A take-out robot's control cabinet, about 35 kg with its centre 190 mm out, hangs on the end of a steel box beam of 200 x 100 mm with 8 mm walls, and this part joins the two. Measured from the beam's middle, the cabinet's 4 mm wall has M8 clearance holes at 122 mm to each side and 80 mm up and down, a cable opening of 140 x 60 mm, and a 25 mm hole 118 mm to one side, through which an M4 earth terminal must reach bare metal on the beam. Motor cables pass from cabinet to beam through the middle; 200 are needed a year, for a warm hall with dust and oil mist.

The beam is steel, so a steel plate welded round its end is the simplest joint: S235, laser-cut with its window, then tapped. The cabinet's moment is 35 x 9.81 x 0.19 = 65 N m. Over the 160 mm between screw rows that is 0.4 kN, shared by two M8, so strength does not set the thickness. Thread does: 10 mm lets an M8x12 through the 4 mm wall hold with its full remaining 8 mm.

The plate is 280 x 200 mm, which leaves 18 and 20 mm from the screw axes to the edges. All four screws lie outside the tube, so their threads can run right through. The window matches the cabinet's 140 x 60 mm with 15 mm corner radii, and lies inside the tube's 184 x 84 mm bore, so the tube's sawn edge stays clear of the cables. The M4 earth thread sits 18 mm outside the tube, clear of the weld.

The part in build123d (millimetres):

```python
"""Cabinet flange."""

import math
from build123d import *

X = Vector(1, 0, 0)
CUT = Mode.SUBTRACT


def both(half, middle=0):
    return [middle - half, middle + half]


def grid(xs, ys, zs):
    """Every point of a pattern; each coordinate is a number or a list."""
    xs, ys, zs = (v if isinstance(v, (list, tuple)) else [v] for v in (xs, ys, zs))
    return [Vector(x, y, z) for x in xs for y in ys for z in zs]


PITCH = {3: 0.5, 4: 0.7, 5: 0.8, 6: 1, 8: 1.25, 10: 1.5, 12: 1.75, 16: 2}
THIN = 1.5
MOUNT_T = 10
MOUNT_W = 280
MOUNT_H = 200
MOUNT_SCREWS, MOUNT_WINDOW = grid(0, both(122), both(80)), (140, 60)
EARTH_AT = {"wall": Vector(0, -150, 70), "beam": Vector(0, -118, 0), "backplate": Vector(-140, 0, 150), "door": Vector(150, THIN, 150)}


def along(plane, at):
    """A base plane moved to that coordinate on its own axis, and the direction of that axis."""
    way = Vector(*(abs(c) for c in plane.z_dir))
    return Plane(way * at, plane.x_dir, plane.z_dir), way


def outline(corners):
    """A closed wire through (u, v) corners; a third number rounds that corner."""
    points, ends = [Vector(*c[:2]) for c in corners], []
    edges = []
    for k, here in enumerate(points):
        radius = corners[k][2] if len(corners[k]) > 2 else 0
        if not radius:
            ends.append((here, here))
            continue
        back, on = (points[k - 1] - here).normalized(), (points[(k + 1) % len(points)] - here).normalized()
        half = math.radians(back.get_angle(on)) / 2
        start, end = (here + way * (radius / math.tan(half)) for way in (back, on))
        edges.append(Edge.make_three_point_arc(start, here + (back + on).normalized() * (radius / math.sin(half) - radius), end))
        ends.append((start, end))
    edges += [Edge.make_line(a[1], b[0]) for a, b in zip(ends, ends[1:] + ends[:1]) if (a[1] - b[0]).length > 1e-6]
    return Wire(edges)


def oblong(us, vs, radius=0):
    return [(us[0], vs[0], radius), (us[1], vs[0], radius), (us[1], vs[1], radius), (us[0], vs[1], radius)]


def prism(plane, corners, span, mode=Mode.ADD):
    """Sketch an outline on a base plane, and extrude it over a span of the third axis."""
    start, way = along(plane, min(span))
    with BuildSketch(start) as sketch:
        add(Face(outline(corners)))
    extrude(sketch.sketch, max(span) - min(span), dir=way, mode=mode)


def rods(points, way, diameter, length, mode=Mode.ADD):
    with Locations([Plane(p + way * (length / 2), z_dir=way).location for p in points]):
        Cylinder(diameter / 2, length, mode=mode)


def drill(points, way, diameter, depth):
    rods(points, way, diameter, depth, CUT)


def tap(points, way, screw, depth, blind=False):
    """Tapped holes at their major diameter; a blind one has its core hole two pitches deeper."""
    drill(points, way, screw, depth)
    if blind:
        drill(points, way, round(screw - PITCH[screw], 1), depth + 2 * PITCH[screw])


with BuildPart() as flange:
    prism(Plane.YZ, oblong(both(MOUNT_W / 2), both(MOUNT_H / 2), 10), [-MOUNT_T, 0])
    prism(Plane.YZ, oblong(both(MOUNT_WINDOW[0] / 2), both(MOUNT_WINDOW[1] / 2), 15), [-MOUNT_T, 0], CUT)
    tap(MOUNT_SCREWS, -X, 8, MOUNT_T)
    tap([EARTH_AT["beam"]], -X, 4, MOUNT_T)

result = flange.part
```
